One wheel, working from below, must grind the 40 mm inner arc, the flat edges and both sides of ferrite segments in a single pass. From its axis and the middle plane of the work, the finished arc's top passes at 120.5 mm, the edges at 113, and the sides, 48 mm apart, end at 124.4. Stock is 0.4 mm on the arc and 0.3 on each side. The hub's seat is 76.18 mm in diameter; a shim and a clamping flange, both 130 mm across, grip the wheel 15 mm behind and 15 mm in front of the middle plane, with four M8 screws on a 104 mm circle. Fixed parts beside the work leave a radius of 137 mm. The wheel turns at 2,590 rpm under 300 N across the work and 100 N along it, in coolant, and is never dressed on the machine. 40 a year.

Ferrite is hard and the form must last without dressing, so a turned C45 body carries diamond grit in plated nickel. Bore, one side, arc, flats and flanges are turned in one chucking, which keeps the form true to the bore. D151 grit stands about 0.15 mm above the steel: a body turned to the size that must cut would grind the segments 0.3 mm too narrow, and arc and edges 0.15 too deep. So the steel under the grit is set back by 0.15 mm: a 39.85 mm arc with its top at radius 120.35, flats at 112.85 and flanges 48.3 apart, tapers and chamfers likewise.

Over the grit, the rim is the work's negative: a 40 mm arc that runs out into flats at radius 113, between two flanges. Their inner faces are parallel, 48 mm apart, up to radius 125, just beyond the finished sides, so they set the width.

Further out each face opens by 0.4 mm over 9. The 0.3 mm of side stock thus falls on a band 0.3 / 0.4 x 9 = about 7 mm wide; straight flanges would take it all on their outer corner. A 1 mm chamfer ends each flange at radius 135, 2 mm inside the room.

The web is 30 mm thick, to fit between shim and clamping flange, and widens to 60 under the rim. At 37 m/s the rim's hoop stress is only 7,850 x 37² = 11 MPa.

The part in OpenSCAD (millimetres):

```openscad
// Inner arc wheel. Its arc runs out into the flats for the work's edges, and its two flanges grind the chord.
//
// Their tapers spread the side stock over a band 7 wide, loaded little more than the arc; the parallel faces only size the work.

$fn = 96;
WHEEL_FN = 360;
eps = 0.01;

WORK_RI = 40;
WORK_W = 48;
WORK_Z = 798;  // centre of both arcs
RAIL_TOP = WORK_Z + WORK_RI;
BELT_TOP = 830.5;
WHEEL_R = 125;
WHEEL_WEB = 30;
WHEEL_BORE = 76.2;
WHEEL_PCD = 104;
LOWER_R = 120.5;
CHORD_R = 135;
CHORD_W = 60;
// beyond the work, each flange opens by so much, and ends in a chamfer
CHORD_LEAD = 0.4;
CHORD_EDGE = 1;
// D151 grit stands so far above the steel, which is set back to suit
GRIT = 0.15;
LOWER_Z = RAIL_TOP - LOWER_R;
CLEAR_M8 = 9;

CHORD_FACE = [
    [BELT_TOP - LOWER_Z - GRIT, WORK_W / 2 + GRIT],
    [WHEEL_R, WORK_W / 2 + GRIT],
    [CHORD_R - CHORD_EDGE, WORK_W / 2 + CHORD_LEAD + GRIT],
    [CHORD_R, WORK_W / 2 + CHORD_LEAD + CHORD_EDGE + GRIT]
];

// Profiles are drawn as (radius, z).

// The rim has the work's inner arc, with the given radius in the middle, both less the grit.
module form_rim(radius, width, bore) {
    half = width / 2;
    steel_r = WORK_RI - GRIT;
    sweep = asin(half / steel_r);
    steps = 48;
    arc = [for (i = [0 : steps])
        let (a = sweep * (2 * i / steps - 1))
        [radius - WORK_RI + steel_r * cos(a), steel_r * sin(a)]];
    polygon(concat(arc, [[bore / 2, half], [bore / 2, -half]]));
}

module chord_flanges() {
    half = concat(CHORD_FACE, [[CHORD_R, CHORD_W / 2], [WHEEL_BORE / 2, CHORD_W / 2]]);
    polygon(concat(half, [for (i = [len(half) - 1 : -1 : 0]) [half[i][0], -half[i][1]]]));
}

// The recess at each side of the web, with the chamfer of the bore.
module web_recesses() {
    for (side = [-1, 1]) {
        web = side * WHEEL_WEB / 2;
        face = side * CHORD_W / 2;
        polygon([
            [0, web - side],
            [WHEEL_BORE / 2, web - side],
            [WHEEL_BORE / 2 + 1, web],
            [95, web],
            [110, face],
            [110, face + side * eps],
            [0, face + side * eps]
        ]);
    }
}

difference() {
    rotate_extrude($fn = WHEEL_FN)
        difference() {
            union() {
                form_rim(LOWER_R, WORK_W, WHEEL_BORE);
                chord_flanges();
            }
            web_recesses();
        }

    for (i = [0 : 3])
        rotate([0, 0, 45 + 90 * i])
            translate([WHEEL_PCD / 2, 0, 0])
                cylinder(d = CLEAR_M8, h = WHEEL_WEB + 2 * eps, center = true);
}
```
